All drives, contactors, fuses and controllers of a driverless truck sit on one carrier, wired on the bench and then fitted to the truck's painted steel bulkhead from the front. There are twelve units, about 6 kg in all, each held by two M4 screws through a 3 mm foot, and a circuit board of 190 × 110 mm on six M3 standoffs with 6 mm studs. Together they cover 0.14 m², and their leads need room between them. They give off about 100 W at full load, which should go into the bulkhead. That has M6 threads in two rows, 311 mm apart, with three in each row, 328 mm apart. From the lower row, the battery's top is 42 mm below and brackets begin 330 mm above; cables run upright 366 mm to each side of the middle. Production is 150 trucks a year.

Heat settles the material. An aluminium sheet spreads the drives' losses and passes them to the steel behind it over its whole face. It stays bare, since aluminium doesn't rust. The bulkhead's paint hardly matters: 0.1 mm of it, at 0.2 W/mK over 0.23 m², costs about 0.2 K at 100 W.

I make it 680 × 335 mm, or 0.23 m², so the units cover about 62% and the rest is free for leads. That fits between the battery and the brackets, and leaves 26 mm to the middle of the cable runs at each side.

It lies flat on the bulkhead, so there's no room for nuts behind it, and every unit screws into a thread in the plate. That sets the thickness: at 6 mm, an M4 × 8 screw through a 3 mm foot has 5 mm of thread and doesn't touch the steel, and the M3 studs just fit. Laser cutting makes the outline and all the holes but the standoffs' six. Their 2.5 mm cores are less than half as wide as the sheet is thick, so they are drilled. Tapping follows. Six M6 screws hold the finished panel.

The part in FreeCAD (millimetres):

```python
"""Electrical plate.

The lists give places on the truck: y across from its middle, z up from the floor. They are the part's x and y,
so the lower row of M6 holes is at y = 892. The units sit on the face at z = 0; the face at z = 6 lies on the bulkhead.
"""

import FreeCAD as App
import Part
from FreeCAD import Vector

ELEC_T, ELEC_Y, ELEC_Z0, ELEC_Z1 = 6, 340, 880, 1215
ELEC_SCREWS = [(y, z) for y in (-ELEC_Y + 12, 0, ELEC_Y - 12) for z in (ELEC_Z0 + 12, ELEC_Z1 - 12)]
UNITS = {  # y, z, width, height, depth
    "Traction drive": (232, 975, 160, 120, 55),
    "Steering drive": (252, 1135, 120, 85, 40),
    "Converter": (100, 1150, 120, 70, 35),
    "Pump contactor": (100, 1045, 56, 50, 60),
    "Main contactor": (100, 945, 56, 60, 65),
    "Main fuse": (30, 975, 40, 90, 35),
    "Charge fuse": (-9, 975, 32, 90, 35),
    "Precharge relay": (-96, 975, 40, 70, 35),
    "Branch fuses": (12, 1125, 44, 70, 35),
    "Terminal block": (-50, 975, 44, 120, 40),
    "Safety controller": (-70, 1135, 110, 100, 75),
    "Navigation computer": (-222, 1135, 180, 110, 55),
}
BOARD_AT = (-215, 975)
BOARD_HOLES = [(x, y) for x in (-90, 0, 90) for y in (-50, 50)]
CLEAR = {3: 3.4, 4: 4.5, 5: 5.5, 6: 6.6, 8: 9, 10: 11, 12: 13.5}
SIDES = (-1, 1)


def holes(d, points):
    return [Part.makeCylinder(d / 2, ELEC_T + 2, Vector(x, y, -1)) for x, y in points]


def unit_ears(name):
    """The two screws of a unit, about its middle."""
    _, _, width, height, _ = UNITS[name]
    return [(s * (width / 2 - 12), s * (height / 2 + 7)) for s in SIDES]


UNIT_SCREWS = [(y - u, z + v) for name, (y, z, *_) in UNITS.items() for u, v in unit_ears(name)]
STANDOFFS = [(BOARD_AT[0] + u, BOARD_AT[1] + v) for u, v in BOARD_HOLES]

plate = Part.makeBox(2 * ELEC_Y, ELEC_Z1 - ELEC_Z0, ELEC_T, Vector(-ELEC_Y, ELEC_Z0, 0))
corners = [e for e in plate.Edges if e.BoundBox.ZLength > ELEC_T / 2]
plate = plate.makeFillet(6, corners)
plate = plate.cut(holes(CLEAR[6], ELEC_SCREWS) + holes(4, UNIT_SCREWS) + holes(3, STANDOFFS))

result = plate
Part.show(result)
```
